The drive coil of a plasma source needs a former between its wire and the ferrite core. Two go into each source, 800 a year.

Take the middle of the core limb as the origin. The limb is made of two ferrite bars side by side, together 16 mm (x) by 50 mm (y), and is 64.5 mm long between the core's ends. The core's halves enter the former from both ends and meet in the middle.

Three turns of litz are wound directly on the former, 16 mm long and 2.5 mm thick, and then varnished. They carry 7.6 A at 280 V. Earthed metal stands at x +15 and at y ±33, and the finished coil should stay 3 mm or more from it. The former may be pushed against the limb's +x face before it is fixed.

Silicone is poured into the core's window afterwards, between the limb and the earthed metal at +x, over y ±25. The coil's y ends and its -x side stay in air. We estimate the limb at 62 °C, still to be tested.

Space towards the earthed metal decides the wall: only 7 mm lies between limb and metal at +x. A 1 mm wall and 2.5 mm of litz take half of it and leave 3.5 mm, with the former against that face of the limb. At the y ends at least 3.3 mm remains.

The former is a rectangular tube wound up from insulation, which needs no mould at 800 a year. Its opening is 17.2 x 51.2 mm. The 1.2 mm of play lets two separate ferrite bars enter from each end even if they do not line up exactly.

It is 22 mm long, so 3 mm stands out beyond the coil at each end. With the wall's thickness, a surface path from wire to ferrite is then 4 mm. There are no flanges, since varnish holds the three turns in place. The outside corners are rounded R1, so that the litz does not bend over a sharp edge.

The model, in build123d:

```python
"""Coil former. The origin is the middle of the former, which lies at x -0.6 from the limb's middle when the former is against the limb's +x face."""

from build123d import *

Z = Vector(0, 0, 1)
LIMB = 16
CORE_T = 25
FORMER_PLAY = 1.2
FORMER_T = 1
COIL_H = 16
FORMER_W, FORMER_L = LIMB + FORMER_PLAY, 2 * CORE_T + FORMER_PLAY


def prism(section, z0, z1, mode=Mode.ADD):
    extrude(Pos(0, 0, z0) * section, z1 - z0, dir=Z, mode=mode)


def oblong(size, r, centre=(0, 0)):
    with BuildSketch() as s, Locations(centre):
        RectangleRounded(*size, r)
    return s.sketch


with BuildPart() as p:
    prism(oblong((FORMER_W + 2 * FORMER_T, FORMER_L + 2 * FORMER_T), FORMER_T), -COIL_H / 2 - 3, COIL_H / 2 + 3)
    Box(FORMER_W, FORMER_L, 2 * COIL_H, mode=Mode.SUBTRACT)

result = p.part
```
